At a robot's elbow, a servo motor turns a hollow shaft through one pair of spur gears. Design the larger gear, the one on the shaft.

- Centre distance 110 mm; the shaft turns at 4/7 of the motor's speed. The pinion will be made to match.
- Shaft: 60 mm outside and 47 mm inside, with room for a gear on its last 20 mm. Another wheel turns 4 mm beyond the shaft's end.
- Two sleeves of 42 mm diameter turn with their middles 110 mm from the shaft's axis.
- Torque up to 35 N m in both directions, at up to 1,750 rpm, in grease.
- The gear must not slip or creep on the shaft.
- Play of 0.25 mm in the mesh is acceptable, as a reducer follows. Teeth cannot be ground after hardening.
- 3,000 a year.

A 110 mm centre distance at 7:4 gives pitch circles of 140 and 80 mm. Module 2 divides both into whole teeth, 70 and 40. The tips reach 72 mm radius, and the passing sleeves begin at 89.

The tooth force is 35 / 0.07 = 500 N. On a 16 mm face the root sees about 500 / (16 × 2 × 0.43) = 36 MPa, so strength is ample and the gear can be a plain flat disc.

The blank is turned from 16MnCr5, the keyway broached, the teeth hobbed, and the gear case-hardened against wear. Only the bore is ground afterwards. Because the flanks keep what the quench does to them, each tooth is cut 0.05 module thin. With a pinion cut alike, the mesh has 0.2 mm of play.

The bore is 59.96 mm, a press fit on the shaft. On this tube the 0.04 mm of interference gives a pressure of about 24 MPa. With a friction of 0.1 over 15 mm of contact, that holds 0.1 × 24 × π × 60 × 15 × 30 = 204,000 N mm, or about 200 N m, in either direction. The fit thus carries the 35 N m by itself, and a 6 mm key stands by in case it should ever slip.

The part in CadQuery (millimetres):

```python
"""J4 wheel."""

import math
import cadquery as cq

TIGHT = 0.02
KEY = 6
KEYWAY = {6: 2.8, 8: 3.3, 10: 3.3}  # DIN 6885: depth in the hub, by the key's width
EDGE = 0.5


def polar(r, angle):
    return r * math.cos(math.radians(angle)), r * math.sin(math.radians(angle))


MODULE, GEAR_W, WHEEL = 2, 16, 70
SHAFT = 60
BORE = SHAFT - 2 * TIGHT

BACKLASH = 0.05


def half_tooth(module, teeth, r, thinned=BACKLASH):
    """Half the angle, in degrees, that a 20 degree involute tooth covers at radius r."""
    pitch, pressure = module * teeth / 2, math.radians(20)
    roll = math.acos(min(1, pitch * math.cos(pressure) / r))
    return math.degrees((math.pi / 2 - thinned) * module / (2 * pitch) + math.tan(pressure) - pressure - math.tan(roll) + roll)


def tooth_gaps(module, teeth, width):
    """The gaps between spur teeth, the first tooth on +x."""
    pitch, half = module * teeth / 2, 180 / teeth
    root, over = pitch - 1.25 * module, pitch + 1.1 * module
    left, right = [[polar(r, half + s * (half - half_tooth(module, teeth, r))) for r in (root, pitch, over)] for s in (-1, 1)]
    gap = (
        cq.Workplane("XY")
        .moveTo(*left[0])
        .threePointArc(left[1], left[2])
        .lineTo(*right[2])
        .threePointArc(right[1], right[0])
        .close()
        .extrude(width)
        .val()
    )
    turns = [cq.Location((0, 0, 0), (0, 0, 1), 2 * half * k) for k in range(teeth)]
    return cq.Workplane(obj=cq.Compound.makeCompound([gap.moved(turn) for turn in turns]))


blank = (
    cq.Workplane("XY")
    .circle(MODULE * (WHEEL + 2) / 2)
    .circle(BORE / 2)
    .extrude(GEAR_W)
    .edges("%CIRCLE")
    .chamfer(EDGE)
)
keyway = cq.Workplane("XY").box(BORE / 2 + KEYWAY[KEY], KEY, GEAR_W, centered=(False, True, False))

result = blank.cut(tooth_gaps(MODULE, WHEEL, GEAR_W)).cut(keyway)
```
